- Job: link between a robot's roll joint and its wrist, with wires running inside.
- Datum: crossing of the forearm axis (z, up) and the wrist axis (y).
- Top: a roll drive enters at z = 382, with a 110 mm flange seated 9 mm deep, a 90 mm spigot and eight M3 screws on a 100 mm circle. A 4 mm dowel on the same circle, 42.5° from x toward y, sets its angle. Its body, up to 74 mm across, ends at z = 316, and a cable bracket behind it at z = 247. Fitters must reach its plugs, and the tie that holds the wires to the bracket at z = 253.5.
- Bottom: the wrist hub's face lies at y = 17, with a 32 mm pilot, eight M4 threads on a 41 mm circle and a 4 mm dowel between two of them, 22.5° from x toward z. Behind the hub the forearm carries a cable bracket and an earth screw, in M3 threads on a 67 mm circle, and the hub's sensor lead comes through at x = -34. A steel plate turns at y = 60; its screw heads are 106 mm across.
- Opposite the wrist hub, a 102 mm cap with six M3 screws closes the opening for tools.
- Loads: up to 160 N m bending at the top, 60 N m twist.
- Quantity: 800 a year.

Bending grows toward the top, and so does the tube: its radius goes from 37 mm at the wrist to 48 mm below the drive, with a 4.5 mm wall. It then swells to a 62 mm collar, which leaves 6 mm round the drive's 112 mm counterbore.

At the bottom a short barrel crosses the tube. It holds an 8 mm web for the wrist hub, and its far end is open over the hub's screws. The barrel is bored to 108.5 mm where the turning screw heads come close.

The closed, tapering inside calls for a sand core, so the piece is cast in A356. A 42 × 92 mm window is milled below the drive, for its plugs and the tie on its bracket. The tube is cut flat there, and a 7 mm ledge backs the flat and takes the cover's screws. The window only serves the plugs and the tie; the drive itself comes out through its mouth. The thick collar and web are fed through the thin tube, which is a porosity risk.

The model, in CadQuery:

```python
"""Forearm."""

from math import cos, radians, sin
import cadquery as cq

FORE_LENGTH = 500
WRIST_OFFSET = 162
CLEAR = {2.5: 2.9, 3: 3.4, 4: 4.5, 5: 5.5, 6: 6.6, 12: 14}
HEAD_D = {2.5: 4.5, 3: 5.5, 4: 7, 5: 8.5, 6: 10, 12: 18}
DOWEL = 4
DOWEL_GRIP, DOWEL_PLAY = 0.02, 0.03  # a dowel's holes are reamed under size in one piece and over size in the other
LEAD_IN = 0.5
WALL = 6
STOCK = 2  # cored openings are smaller than the machined ones by this
CAP_LEDGE = 8  # thickness of the ledge that takes a cap's screws
SEAM_PLATE, SEAM_GAP = 2, 1
MARK_WIDTH, MARK_DEPTH = 1.5, 3  # the zero marks on the two sides of each seam
ROLL_MOUTH = 118
ROLL_SPIN = 20
BEND_MOUTH = 100
FORE_BARREL = (58, 53, 33)
FORE_TUBE = ((37, 30), (48, 322))  # radius and height above the wrist axis at both ends of the taper
FORE_COLLAR, FORE_WALL = (62, 350), 4.5
COVER_FLAT = 26
COVER_HEIGHT = 254
COVER_LENGTH = 108
COVER_GAP = 0.6
COVER_SCREWS, COVER_WINDOW, COVER_LEDGE = (56, 93), (42, 92, 11), 7
RECESSES, RECESS_SPREAD = 3, 52  # each cap has three recesses, with two screws so many degrees apart in each
HOUSING_WALL = 7
HUB_RISE = 6

# Motor
MOTOR_D = 60
POST_R = (MOTOR_D + HOUSING_WALL) / 2

# Gear
SCREW, SCREWS = 3, 8  # thread and number of the screws in brim, circular spline and flange
BRIM, RING_H, SPLINE_H, COVER_H = 3, 17, 8, 7

# Sensor
RIM_H = 8
HUB_D, HUB_PCD = 52, 41
HUB_SCREW, HUB_SCREWS = 4, 8
PILOT_D = 32
PLUG_R = HUB_D / 2 + 8

# Drive; z = 0 is the casting's mouth
SINK = 4  # of the flexspline's brim
FLANGE_D, FLANGE_PCD = 110, 100  # motor housing
FLANGE_H = 9  # depth of its seat
SPIGOT_D = 90
FLANGE_SCREW = 20  # length
WEB = 8  # of the link that is screwed to the sensor's hub
SEAM_D = 128  # plastic ring round the seam
Z_OUT = BRIM + RING_H + SPLINE_H + COVER_H - SINK + RIM_H + HUB_RISE
Z_FAR = Z_OUT + WEB
Z_LEDGE = SEAM_PLATE - FLANGE_SCREW - 1  # the back of the casting's ledge
RELIEF_D = FLANGE_PCD + HEAD_D[SCREW] + 3
RELIEF_H = SEAM_PLATE + SCREW + 2
PLUG_WINDOW = (24, 10)  # in each web, over the sensor board's socket


def facing(y, z, lean, out=0):
    """A plane through (0, y, z) whose normal leans from +z toward +y, moved out along it."""
    normal = cq.Vector(0, sin(radians(lean)), cos(radians(lean)))
    return cq.Plane(cq.Vector(0, y, z) + normal * out, (1, 0, 0), normal)


R_DRIVE = cq.Plane((0, 0, FORE_LENGTH - ROLL_MOUTH), (cos(radians(ROLL_SPIN)), sin(radians(ROLL_SPIN)), 0), (0, 0, 1))  # in the forearm
B_OUTPUT = facing(0, 0, -90, BEND_MOUTH - WRIST_OFFSET)
COVER_SEAT = facing(-COVER_FLAT, COVER_HEIGHT, -90)

CAP_SEAT = facing(-FORE_BARREL[2], 0, -102, 13)
CAP_R, CAP_SCREW = 51, 3
CAP_FIRST = 90  # angle of the first recess
CAP_SCREW_R = CAP_R - 1.5 * CAP_SCREW - 2
CAP_OPENING = CAP_SCREW_R - 1.5 * CAP_SCREW


def turned(points, at=cq.Plane.XY()):
    """The outline (radius, height[, corner radius]) revolved about the normal of at."""
    half = cq.Sketch().polygon([p[:2] for p in points + points[:1]])
    for r, z, corner in (p for p in points if len(p) == 3):
        half = half.reset().vertices(cq.selectors.NearestToPointSelector((r, z, 0))).fillet(corner)
    return (
        cq.Workplane(cq.Plane(at.origin, at.yDir, at.xDir))
        .placeSketch(half.reset())
        .revolve(360, (0, 0, 0), (0, 1, 0))
    )


def blended(first, second, radius):
    """Two bodies joined, with a fillet along the line where they meet."""
    shells = [first.shells().val(), second.shells().val()]

    def shared(edge):
        spots = [cq.Vertex.makeVertex(*edge.positionAt(t).toTuple()) for t in (0.3, 0.6)]
        return all(spot.distance(shell) < 0.001 for spot in spots for shell in shells)

    return first.union(second).edges().filter(shared).fillet(radius)


def trimmed(whole, at, z=0):
    return whole.cut(cq.Workplane(at).workplane(offset=z).rect(300, 300).extrude(150))


def block(at, width, length, corner, z0, z1):
    outline = cq.Sketch().rect(width, length).vertices().fillet(corner).reset()
    return cq.Workplane(at).workplane(offset=z0).placeSketch(outline).extrude(z1 - z0)


def circle(r, count, first=0):
    return [(r * cos(radians(first + 360 * k / count)), r * sin(radians(first + 360 * k / count))) for k in range(count)]


def holes(spots, d, z0, z1, at):
    """Cylinders from height z0 to z1."""
    return cq.Workplane(at).workplane(offset=z0).pushPoints(spots).circle(d / 2).extrude(z1 - z0)


CENTRE = [(0, 0)]


def mouth_room(r, depth):
    """The cored room behind the mouth that takes a drive."""
    return turned([(0, 0), (FLANGE_D / 2 + 1 - STOCK, 0), (FLANGE_D / 2 + 1 - STOCK, STOCK - FLANGE_H), (SPIGOT_D / 2 - STOCK, STOCK - FLANGE_H),
                   (SPIGOT_D / 2 - STOCK, Z_LEDGE), (r, Z_LEDGE, 3), (r, -depth), (0, -depth)], R_DRIVE)


def drive_seat(body):
    """Counterbore, pilot bore, threads and dowel hole for a motor housing."""
    seat, pilot = FLANGE_D / 2 + 1, SPIGOT_D / 2
    return (
        body
        .cut(turned([(0, 0), (seat, 0), (seat, -FLANGE_H), (pilot + LEAD_IN, -FLANGE_H), (pilot, -FLANGE_H - LEAD_IN),
                     (pilot, Z_LEDGE - 0.5), (0, Z_LEDGE - 0.5)], R_DRIVE))
        .cut(holes(circle(FLANGE_PCD / 2, SCREWS), SCREW, 0, Z_LEDGE - STOCK, R_DRIVE))
        .cut(holes(circle(FLANGE_PCD / 2, 1, 180 / SCREWS), DOWEL - DOWEL_GRIP, 0, Z_LEDGE - 1, R_DRIVE))
    )


def output_seat(body):
    """Both faces of the web, with pilot bore, screw and dowel holes, the window for the sensor's lead and the threads of cable bracket and earth screw; and the rim's zero mark."""
    near_r, far_r, pilot = HUB_D / 2 + 4, POST_R + 4.5, PILOT_D / 2
    mark0, mark1 = FLANGE_PCD / 2, SEAM_D / 2 + 1
    return (
        body
        .cut(turned([(0, Z_OUT - STOCK - 1), (near_r, Z_OUT - STOCK - 1), (near_r, Z_OUT), (pilot + LEAD_IN, Z_OUT), (pilot, Z_OUT + LEAD_IN),
                     (pilot, Z_FAR), (far_r, Z_FAR), (far_r, Z_FAR + STOCK + 1), (0, Z_FAR + STOCK + 1)], B_OUTPUT))
        .cut(holes(circle(HUB_PCD / 2, HUB_SCREWS), CLEAR[HUB_SCREW], Z_OUT, Z_FAR, B_OUTPUT))
        .cut(holes(circle(HUB_PCD / 2, 1, 180 / HUB_SCREWS), DOWEL + DOWEL_PLAY, Z_OUT, Z_FAR, B_OUTPUT))
        .cut(holes([circle(POST_R, 1, angle)[0] for angle in (-45, 0, 45)], 3, Z_OUT, Z_FAR, B_OUTPUT))
        .cut(cq.Workplane(B_OUTPUT).workplane(offset=Z_OUT - 1).center(-PLUG_R, 0).slot2D(*PLUG_WINDOW, 90).extrude(WEB + STOCK + 2))
        .cut(cq.Workplane(B_OUTPUT).center((mark0 + mark1) / 2, 0).rect(mark1 - mark0, MARK_WIDTH).extrude(SEAM_PLATE + SEAM_GAP + MARK_DEPTH))
    )


def cap_screws():
    return [spot for way in (1, -1) for spot in circle(CAP_SCREW_R, RECESSES, CAP_FIRST + way * RECESS_SPREAD / 2)]


def barrel(sizes, at, swell, waist):
    """A barrel from the seam to its round end; it narrows between the heights swell and waist."""
    seam, r, centre = sizes
    start, end = SEAM_PLATE + SEAM_GAP, centre + r + at.origin.y
    return turned([(0, start), (seam, start), (seam, swell, 40), (r, waist, 40), (r, end, r - 0.1), (0, end)], at)


def barrel_room(sizes, at, swell, waist, wall):
    """The cored rooms before and behind the web that is screwed to a sensor."""
    seam, r, centre = sizes
    start, end = SEAM_PLATE + SEAM_GAP, centre + r + at.origin.y - wall
    hole = PILOT_D / 2 - STOCK
    return turned([(0, start), (seam - wall, start), (seam - wall, swell), (r - wall, min(waist, Z_OUT - 2)),
                   (r - wall, Z_OUT + 1.5, 2), (HUB_D / 2 + 3, Z_OUT + 1.5), (HUB_D / 2 - 0.5, Z_OUT - STOCK), (hole, Z_OUT - STOCK),
                   (hole, Z_FAR + STOCK), (r - wall, Z_FAR + STOCK, 3), (r - wall, end, r - wall - 0.1), (0, end)], at)


FORE_NARROWS = (24, 42)


def forearm_skin():
    (r0, z0), (r1, z1), (collar, z2), top = *FORE_TUBE, FORE_COLLAR, R_DRIVE.origin.z
    tube = turned([(0, z0), (r0, z0), (r1, z1, 40), (collar, z2, 50), (collar, top), (0, top)])
    return trimmed(blended(barrel(FORE_BARREL, B_OUTPUT, *FORE_NARROWS), tube, 12), CAP_SEAT)


def forearm_room():
    (r0, z0), (r1, z1), (collar, z2) = *FORE_TUBE, FORE_COLLAR
    return (
        turned([(0, z0), (r0 - FORE_WALL, z0), (r1 - FORE_WALL, z1 + 1), (collar - WALL - 2, z2 + 2), (0, z2 + 2)])
        .union(mouth_room(collar - WALL - 2, R_DRIVE.origin.z - z2 - 2))
        .cut(block(COVER_SEAT, 120, COVER_LENGTH + 2 * WALL, 1, -COVER_LEDGE, 40 - COVER_LEDGE))
        .cut(holes(CENTRE, 2 * (FORE_BARREL[1] - WALL), Z_OUT - STOCK - 1, Z_OUT + 5, B_OUTPUT))
        .cut(holes(CENTRE, 2 * (FORE_BARREL[1] - 1), Z_OUT + 1, Z_FAR + STOCK + 0.5, B_OUTPUT))
        .union(trimmed(barrel_room(FORE_BARREL, B_OUTPUT, *FORE_NARROWS, 4), CAP_SEAT, -CAP_LEDGE))
        .union(holes(CENTRE, 2 * CAP_OPENING, -CAP_LEDGE - 1, 0, CAP_SEAT))
    )


body = forearm_skin().cut(forearm_room())
body = drive_seat(body)
body = output_seat(body)
# Where the cast wall comes close, the heads of the flange screws run in a machined bore.
body = body.cut(holes(CENTRE, RELIEF_D, 0, RELIEF_H, B_OUTPUT))
body = body.cut(holes(cap_screws(), CAP_SCREW, 0, -CAP_LEDGE - 1, CAP_SEAT))
body = body.cut(block(COVER_SEAT, 120, COVER_LENGTH + 2 * COVER_GAP, 1, 0, 30))
body = body.cut(block(COVER_SEAT, *COVER_WINDOW, 0, -COVER_LEDGE - 1))
body = body.cut(cq.Workplane(COVER_SEAT).rarray(*COVER_SCREWS, 2, 2).circle(3 / 2).extrude(-COVER_LEDGE - 1))

result = body
```
